Inside a machine's hollow steel column, a bundle of light, camera and monitor leads climbs from the cabinet towards the canopy. We need something to hold it at two heights, 115 and 630 mm above the column's foot.

Measure from the inner face of the column's 2 mm side wall. The bundle is 31 mm wide and 15 mm deep, and its middle is 75 mm from that wall. A removable cover closes the column at 125 mm; leads are tied up through that open side. Allow a tug of 20 N on the bundle in any direction. The place is dry and indoors, and the column is painted after all its steelwork is on. Nobody will remove this part again. We need 300 a year.

The bundle hangs in mid-air 75 mm from the side wall, so a plain cantilever is enough: a flat bar 90 by 20 by 3 mm, welded on by its end. It is laser-cut from DC01, which welds well to the column and takes the same paint.

The worst tug is across the thin direction: 20 N × 75 mm = 1,500 N mm on a section modulus of 20 × 3² / 6 = 30 mm³, or 50 MPa at the root. That is safe for mild steel.

A 4 by 6 mm window starts 31 mm from the free end. A cable tie passes through it and round the end, so the loop is as wide as the bundle and can't slide along the bar. The free end stops 35 mm short of the cover, which leaves room for fingers and the tie's head.

The part in FreeCAD (millimetres):

```python
"""Tie bar. The leads that climb the column are tied to its free end.

The free end is at x = 0, and the end that is welded to the side wall's inner face at x = -90; z is up.
"""

import FreeCAD as App
import Part
from FreeCAD import Vector

BRACKET = 3
TIE_BAR = (90, 20)
TIE_LOOP = (31, 15.5)


def span(width, middle=0):
    return middle - width / 2, middle + width / 2


def block(x, y, z):
    return Part.makeBox(max(x) - min(x), max(y) - min(y), max(z) - min(z), Vector(min(x), min(y), min(z)))


bar = block((-TIE_BAR[0], 0), (0, BRACKET), span(TIE_BAR[1]))
bar = bar.cut(block((-TIE_LOOP[0] - 4, -TIE_LOOP[0]), (0, BRACKET), span(6)))

result = bar
Part.show(result)
```
